When a drone's arm is unlocked, a side hinge must still carry its outer half. This is the hinge's moving part. x runs outward from the joint's face along the arm's axis, y to the hinge side.

- It sits on a 32.9 mm barrel that ends at x = 80. Barrel and tube have a vertical 4.2 mm hole at x = 69 for M4 screws, which may not enter the 27 mm cable bore.
- Pivot: upright, at x = -10, y = 31, a 6 mm bolt in two 8 mm nylon shoulder washers, 6 mm long with 1.6 mm flanges.
- Fork cheeks: 25.2 mm apart inside, 5 mm thick.
- Swing: 120°. There, horns on both cheeks offer an edge 6.7 mm beside the pivot's line, up to 20 mm from it.
- A 45 mm lock sleeve slides along the barrel. Unlocked, its outer end stands at x = 41; it can slide on to x = 57.7, where this part stops it.
- Load: 4 N m from the arm's weight. Flight loads bypass it.
- 3,000 a year, outdoors.

A ring, an offset lug and a stop in one piece would waste much metal if milled. At 3,000 a year a die pays, so it is cast in A380, machined at the fits and painted.

The ring is 22 mm long with a 33 mm bore. Bosses above and below give each M4 screw 8 mm down to the cable bore. The lug's inner edge runs at y = 24, which leaves 1.5 mm beside the sliding sleeve.

The eye is 22 mm thick, so two washer flanges fill the 25.2 mm fork. Pockets from both faces leave a 3 mm web between rims of about 3.3 mm, which keeps the walls even for casting. The rims alone give about 530 mm³, so 4 N m makes 8 MPa.

The stop is a 5 mm rib across the lug, 16 mm from the pivot. It stands out above and below to the cheeks' full height, so both horns meet it together.

The model, in CadQuery:

```python
"""Tongue."""

import math
import cadquery as cq


def tan(degrees):
    return math.tan(math.radians(degrees))


LEAD = 0.5  # keeps the pockets off the stop and the ring; twice this rounds the stop's corners
BLEND = 1.5
CAST_DRAFT = 1.5
CORE_DRAFT = 3
TUBE_D, TUBE_WALL = 30, 1.5
RING_BORE = 33
FERRULE_WAY = TUBE_D - 2 * TUBE_WALL  # flush with the tubes, so that the loom slides
OUTER_L = 80
RING_D, RING_L, RING_FLATS = 39, 22, 38  # fork and tongue
RING_BOSS, RING_SCREW_L = 10, 8  # a short screw from each side pins ring, ferrule and tube, and ends flush with the bore
RING_BOSS_Z = FERRULE_WAY / 2 + RING_SCREW_L
PIVOT_X = -10
PIVOT_Y = 31
PIVOT_EYE = 7
TONGUE_T, TONGUE_WEB, TONGUE_RIM, FORK_T, LUG_FILLET = 22, 3, 3.3, 5, 4
PIVOT_BUSH = 8
PIVOT_FLANGE_T = 1.6
FORK_GAP = TONGUE_T + 2 * PIVOT_FLANGE_T
FORK_TOP = FORK_GAP / 2 + FORK_T
STOP_REACH = 16
STOP_T = 5
THROUGH = 200


def cross_hole(d, x, y):
    return cq.Workplane("XY", origin=(x, y, 0)).cylinder(THROUGH, d / 2)


def hinge_ring(start):
    """The ring of a fork or tongue, along x from start."""
    flats = cq.Workplane("XY").box(THROUGH, 2 * RING_D, RING_FLATS)
    return cq.Workplane("YZ", origin=(start, 0, 0)).circle(RING_D / 2).extrude(RING_L).intersect(flats)


def ring_bosses(start):
    end_r = RING_BOSS / 2 - RING_BOSS_Z * tan(CAST_DRAFT)
    return (
        cq.Workplane("XZ", origin=(start + RING_L / 2, 0, 0))
        .polyline([(0, -RING_BOSS_Z), (end_r, -RING_BOSS_Z), (RING_BOSS / 2, 0), (end_r, RING_BOSS_Z), (0, RING_BOSS_Z)])
        .close()
        .revolve(360, (0, 0, 0), (0, 1, 0))
    )


def lug_outline(near, far, corner, radius):
    """A lug from the ring's near and far faces out to the pivot's eye; corner is that of its outer edge."""
    inner, outer = PIVOT_Y - PIVOT_EYE, PIVOT_Y + PIVOT_EYE
    return (
        cq.Sketch()
        .arc((PIVOT_X, outer), (PIVOT_X - PIVOT_EYE, PIVOT_Y), (PIVOT_X, inner))
        .segment((PIVOT_X, inner), (near, inner))
        .segment((near, inner), (near, 0))
        .segment((near, 0), (far, 0))
        .segment((far, 0), (far, RING_D / 2))
        .segment((far, RING_D / 2), corner)
        .segment(corner, (PIVOT_X, outer))
        .assemble()
        .vertices(cq.selectors.NearestToPointSelector((near, inner, 0)))
        .fillet(LUG_FILLET)
        .reset()
        .vertices(cq.selectors.NearestToPointSelector((*corner, 0)))
        .fillet(radius)
        .reset()
    )


POCKET_FROM = PIVOT_X + STOP_REACH + STOP_T / 2 + LEAD
POCKET_HALF = PIVOT_EYE - TONGUE_RIM
POCKET_KNEE = OUTER_L - RING_L + TONGUE_RIM
POCKET_END = RING_D / 2 + LEAD
TONGUE_POCKET = [
    (POCKET_FROM, PIVOT_Y - POCKET_HALF),
    (POCKET_KNEE - LUG_FILLET, PIVOT_Y - POCKET_HALF),
    (POCKET_KNEE, PIVOT_Y - POCKET_HALF - LUG_FILLET),
    (POCKET_KNEE, POCKET_END),
    (OUTER_L - TONGUE_RIM - BLEND, POCKET_END),
    (POCKET_KNEE - LEAD, PIVOT_Y + POCKET_HALF),
    (POCKET_FROM, PIVOT_Y + POCKET_HALF),
]


def tongue_casting():
    start = OUTER_L - RING_L
    lug = lug_outline(start, OUTER_L, (start + LUG_FILLET, PIVOT_Y + PIVOT_EYE), 2 * LUG_FILLET)
    stop = cq.Sketch().rect(STOP_T, 2 * PIVOT_EYE).vertices().fillet(2 * LEAD).reset()
    pocket = cq.Sketch().polygon([*TONGUE_POCKET, TONGUE_POCKET[0]]).vertices().fillet(BLEND).reset()

    depth, small = (TONGUE_T - TONGUE_WEB) / 2, STOP_REACH - STOP_T / 2 - LEAD - PIVOT_EYE
    small_core = cq.Solid.makeCone(
        small / 2,
        small / 2 - depth * tan(CORE_DRAFT),
        depth,
        cq.Vector(PIVOT_X + PIVOT_EYE + small / 2, PIVOT_Y, -TONGUE_T / 2),
    )
    cores = (
        cq.Workplane("XY", origin=(0, 0, -TONGUE_T / 2))
        .placeSketch(pocket)
        .extrude(depth, taper=CORE_DRAFT)
        .union(cq.Workplane(obj=small_core))
        .edges(">Z")
        .fillet(BLEND / 2)
        .mirror("XY", union=True)
    )

    half_stop = (
        cq.Workplane("XY", origin=(PIVOT_X + STOP_REACH, PIVOT_Y, 0))
        .placeSketch(stop)
        .extrude(FORK_TOP, taper=CAST_DRAFT)
    )
    return (
        cq.Workplane("XY")
        .placeSketch(lug)
        .extrude(TONGUE_T / 2, taper=CAST_DRAFT)
        .union(half_stop)
        .mirror("XY", union=True)
        .cut(cores)
        .union(hinge_ring(start))
        .union(ring_bosses(start))
    )


ring_start = OUTER_L - RING_L
bore = cq.Workplane("YZ", origin=(ring_start, 0, 0)).circle(RING_BORE / 2).extrude(RING_L)

result = (
    tongue_casting()
    .cut(bore)
    .cut(cross_hole(4, ring_start + RING_L / 2, 0))  # M4
    .cut(cross_hole(PIVOT_BUSH, PIVOT_X, PIVOT_Y))
)
```
